This bracket holds an upright air cylinder beside a linear guide.

Datum: the seating face on the guide's holder, midway between its two M4 threads, which are 40 mm apart, one above the other.
- A 3 mm dowel hole in the holder, 10 mm above the datum
- Cylinder axis 41 mm to the right and 2 mm behind the seating face; its shoulder rests 12.5 mm above the datum
- Cylinder nose M16 × 1.5, 17 mm long, pointing down, with an 8 mm thick nut
- The holder's edge reaches 8.5 mm to the right. The ball carriage behind starts 5 mm behind the seating face and ends 28.5 mm to the right.
- Piston force: 90 N along the axis
- Push at the cylinder's tail, 362 mm above its shoulder: 100 N sideways, parallel to the seating face, with no lasting bend

The piston's 90 N is harmless; the push at the tail decides. It puts 100 × 362 = 36 N m into the neck between plate and lug. The carriage leaves room for a rib only 4 mm deep behind the seating face, so the neck is about 13 mm wide. It is 7.5 mm high, because lug and nut together must fit the 17 mm nose.

The stress is 36 200/(13 × 7.5²/6), about 290 MPa with the corner radii counted. That would bend 6061-T6. 7075-T6 yields near 500 MPa, so the plate is milled from that.

The lug stands 1.5 mm clear of the carriage's end and has a reamed 16.1 mm seat with at least 2.9 mm of wall. The plate is 9 mm thick, so the M4 heads sink in. A dowel fixes its place; whether the two M4 screws keep it from slipping under the push is to be tested.

The model, in OpenSCAD:

```openscad
// Front plate. The stroke cylinder stands in its lug.

$fn = 96;
eps = 0.01;

RAIL_Y = -63;
CYL_X = 63;                // shoulder of the stroke cylinder's nose
CYL_Y = -87;
CYL_Z = 173;
HOLDER_W = 52;
FRONT_RIB = 4;
FRONT_T = 9;
FRONT_X = 22;
FRONT_Z = 160.5;
FRONT_SCREWS = 40;
FRONT_PIN = 10;
NOSE_LUG_T = 7.5;
NOSE_LUG_R = 11;
SCREW = 4;
CLEAR = 4.5;
CAP = 7;                   // ISO 4762: head
LEAD_IN = 0.3;
PIN_D = 3;
PIN_DEPTH = 4.5;
NOSE_D = 16.1;             // ISO 6432 nose, M16 x 1.5

FRONT = [FRONT_X, RAIL_Y - HOLDER_W / 2, FRONT_Z];
CYLINDER = [CYL_X, CYL_Y, CYL_Z];
NOSE = CYLINDER - FRONT;

top = NOSE.z;
under = NOSE.z - NOSE_LUG_T;
r = NOSE_LUG_R;

function unit(v) = v / norm(v);

function xy(c) = [c[0], c[1]];

// Points of the arc of radius r in corner p, between its neighbours a and b.
function arc(a, p, b, r) =
    let (u = unit(a - p), v = unit(b - p),
         half = acos(u * v) / 2,
         centre = p + unit(u + v) * r / sin(half),
         from = p + u * r / tan(half) - centre,
         start = atan2(from.y, from.x),
         sweep = sign(cross(p - a, b - p)) * (180 - 2 * half),
         n = ceil($fn * abs(sweep) / 360))
    [for (i = [0:n]) centre + r * [cos(start + sweep * i / n), sin(start + sweep * i / n)]];

// Polygon of corners [u, v] or [u, v, radius].
module outline(corners) {
    n = len(corners);
    polygon([
        for (i = [0:n - 1])
            let (c = corners[i])
            each len(c) == 3
                ? arc(xy(corners[(i + n - 1) % n]), xy(c), xy(corners[(i + 1) % n]), c[2])
                : [c]
    ]);
}

module plate() {
    rotate([90, 0, 0])
        linear_extrude(FRONT_T)
            outline([[-5, -27.5], [19.5, -27.5], [26, under, 2.6], [NOSE.x, under],
                     [NOSE.x, top], [25.5, top, 2.6], [14, 33.5], [-5, 33.5]]);
}

module lug() {
    translate([0, 0, under])
        linear_extrude(NOSE_LUG_T)
            outline([[11, -FRONT_T], [NOSE.x + r, -FRONT_T, 7], [NOSE.x + r, NOSE.y + r, 9],
                     [NOSE.x - r, NOSE.y + r, 5], [NOSE.x - r, FRONT_RIB, 3.2], [11, FRONT_RIB]]);
}

// The holes run along +z from their mouth at z = 0.
module counterbored() {
    translate([0, 0, -eps])
        cylinder(d = CLEAR, h = FRONT_T + 2 * eps);
    translate([0, 0, -eps])
        cylinder(d = CAP + 1, h = SCREW + 0.3 + eps);
}

module pin_hole() {
    drill_d = PIN_D - 0.2;
    depth = PIN_DEPTH + 1;
    rotate_extrude()
        polygon([[0, -eps], [PIN_D / 2 + LEAD_IN, -eps], [PIN_D / 2 + LEAD_IN, 0],
                 [PIN_D / 2, LEAD_IN], [PIN_D / 2, PIN_DEPTH],
                 [drill_d / 2, PIN_DEPTH], [drill_d / 2, depth],
                 [0, depth + 0.3 * drill_d]]);
}

module nose_hole() {
    rotate_extrude()
        polygon([[0, -eps], [NOSE_D / 2 + LEAD_IN, -eps], [NOSE_D / 2 + LEAD_IN, 0],
                 [NOSE_D / 2, LEAD_IN], [NOSE_D / 2, NOSE_LUG_T + eps],
                 [0, NOSE_LUG_T + eps]]);
}

difference() {
    union() {
        plate();
        lug();
    }
    for (s = [-1, 1])
        translate([0, -FRONT_T, s * FRONT_SCREWS / 2])
            rotate([-90, 0, 0])
                counterbored();
    translate([0, 0, FRONT_PIN])
        rotate([90, 0, 0])
            pin_hole();
    translate(NOSE)
        rotate([180, 0, 0])
            nose_hole();
}
```
